A small plastic castor wheel needs an axle that goes in from one side and can't work loose. The fork's two legs are 1 mm steel sheet, 16.6 mm apart over their outer faces and 14.6 mm inside, with 5.1 mm holes. The wheel's hub is 14 mm long with a 5.2 mm bore and turns on the axle at up to about 550 rpm at the car's normal speed.

The legs bend easily. If fastening the axle pulls them together by more than 0.6 mm, the wheel jams. The load is only 6 N, with knocks from the side, on indoor floors. Nobody will need to take it apart. We make 10,000 castors a year, one axle in each.

Strength is no issue at 6 N; the risk is squeezing the legs while closing the joint. A solid rivet needs a heavy blow, so I use a semi-tubular one. Its end has a hole 3.6 mm across, which reaches 2.5 mm in from the far leg's outer face and leaves a wall of 0.7 mm that rolls outward over the leg with little force, against a stop.

The shank is 5 mm, giving the wheel 0.2 mm of running play and the legs' holes 0.1 mm. Head and rolled end are both 7 mm across, so each overlaps its hole by almost 1 mm all round. The distance between them is the fork's 16.6 mm.

Cold heading suits it: head and hollow are formed in soft C10C steel, which rolls over without splitting.

The model, in CadQuery:

```python
"""Castor axle. A semi-tubular rivet: the head under z = 0, the hollow end rolled over the far leg."""

import cadquery as cq

FORK_W = 16.6
CASTOR_AXLE_D, AXLE_HEAD_D, AXLE_HEAD_H, AXLE_HOLLOW_D, AXLE_HOLLOW_DEPTH = 5, 7, 1, 3.6, 2.5

r, head, hollow, top = CASTOR_AXLE_D / 2, AXLE_HEAD_D / 2, AXLE_HOLLOW_D / 2, FORK_W + AXLE_HEAD_H

axle = (
    cq.Workplane("XZ")
    .polyline([
        (0, -AXLE_HEAD_H - 0.5), (head, -AXLE_HEAD_H - 0.5), (head, 0), (r, 0), (r, FORK_W), (head, FORK_W), (head, top),
        (hollow, top), (hollow, FORK_W - AXLE_HOLLOW_DEPTH + 0.8), (0, FORK_W - AXLE_HOLLOW_DEPTH),
    ])
    .close()
    .revolve(360, (0, 0), (0, 1))
)
axle = axle.faces("<Z").edges().fillet(0.8)
axle = axle.faces(">Z").edges(cq.selectors.RadiusNthSelector(1)).fillet(0.6)
axle = axle.faces(">Z").edges(cq.selectors.RadiusNthSelector(0)).fillet(0.9)

result = axle
```
